The wafer lift in a pre-aligner is driven by a lead screw that hangs in two ball bearings under a deck. One part is to hold these bearings and line up deck, screw and motor bracket.

Datum: the deck's underside on the screw's axis, z up.
- Bearings: two 625, stacked, each 5 x 16 x 5 mm with 0.3 mm chamfers. The deck must clamp their outer rings.
- Deck: a recess 24 mm across and 2 deep, with a 13 mm hole through its floor.
- Motor bracket: its top meets the deck at z 0. It has a 22 mm bore through a bridge 12 mm thick.
- An M5 nut, 8 mm across flats, turns with the screw directly below the bearings.
- Thrust up to 150 N, up or down, at 600 rpm.
- 5 to 40 °C, greased bearings, no access in normal service.
- Quantity: 150 a year.

Everything here shares one axis, so the part is turned, from 6061-T6, then anodised.

A 23.96 mm collar fits the deck's recess, and a 21.98 mm body fits the bracket's bore. The collar rests on the bracket, so one piece centres the bracket under the deck and the bearings in both.

The bearing seat is 16 mm across and 10 deep, which puts its ledge 10.2 mm below the deck's face in the recess. Each bearing may be up to 0.12 mm narrower than 5 mm, and never wider, so a pair measures 9.76 to 10 mm. In a gap of just 10 mm almost every pair would lie loose, by up to 0.24 mm, and the widest would leave no room for a shim that can be handled. The extra 0.2 mm gives every pair a steel shim ring on the ledge, 13 mm inside and 15.8 mm outside, picked so that bearings and shim together measure up to 0.05 mm more than the gap. Shims from 0.1 to 0.55 mm in steps of 0.05 serve every pair, even if the gap comes out 0.1 mm deeper or shallower. The upper outer ring then stands 0.2 to 0.25 mm proud, and the deck clamps the ring, not the collar. Upward thrust goes straight into the deck.

Downward thrust lands on the ledge round the 13 mm bore. Inside the ring's chamfer this has π/4 x (15.4² - 13²) = 54 mm², so 150 N gives 3 MPa. The same bore clears the corners of the turning nut by 1.9 mm.

The floor is 3 mm thick and ends 11.2 mm below the deck, within the bracket's 12 mm bridge.

CAD program (CadQuery, mm):

```python
"""Thrust sleeve. Its collar rests on the motor bracket at z = 0 and centres it in the deck. With their shim, the outer rings stand at least 0.2 proud, and bear on the deck."""

import cadquery as cq

FIT = 0.04  # comes off the collar, and half of it off the body
EDGE = 0.4
DECK_Z = 96
MOTOR_PILOT = 22
THRUST_BEARING = (5, 16, 5, 8.5)  # 625
THRUST_COLLAR, THRUST_SINK, THRUST_FLOOR, THRUST_BORE = 24, 2, 3, 13
THRUST_TOP = DECK_Z + THRUST_SINK
THRUST_Z = THRUST_TOP - 2 * THRUST_BEARING[2]
SHIM_ROOM = 0.2  # the ledge lies this much lower, so that even the widest pair takes a shim


def turned(*steps):
    """The half section of a round piece, from (diameter, z) pairs."""
    return cq.Workplane("XZ").polyline([(d / 2, z) for d, z in steps]).close()


seat, floor, top = THRUST_BEARING[1], THRUST_Z - SHIM_ROOM - DECK_Z, THRUST_SINK - 0.2
body, collar, low = MOTOR_PILOT - FIT / 2, THRUST_COLLAR - FIT, floor - THRUST_FLOOR
part = (
    turned((THRUST_BORE, low), (body, low), (body, 0), (collar, 0), (collar, top), (seat, top), (seat, floor), (THRUST_BORE, floor))
    .revolve(360, (0, 0), (0, 1))
    .faces(">Z").edges().chamfer(EDGE)
    .faces("<Z").edges(cq.selectors.RadiusNthSelector(-1)).chamfer(EDGE)
)

result = part
```
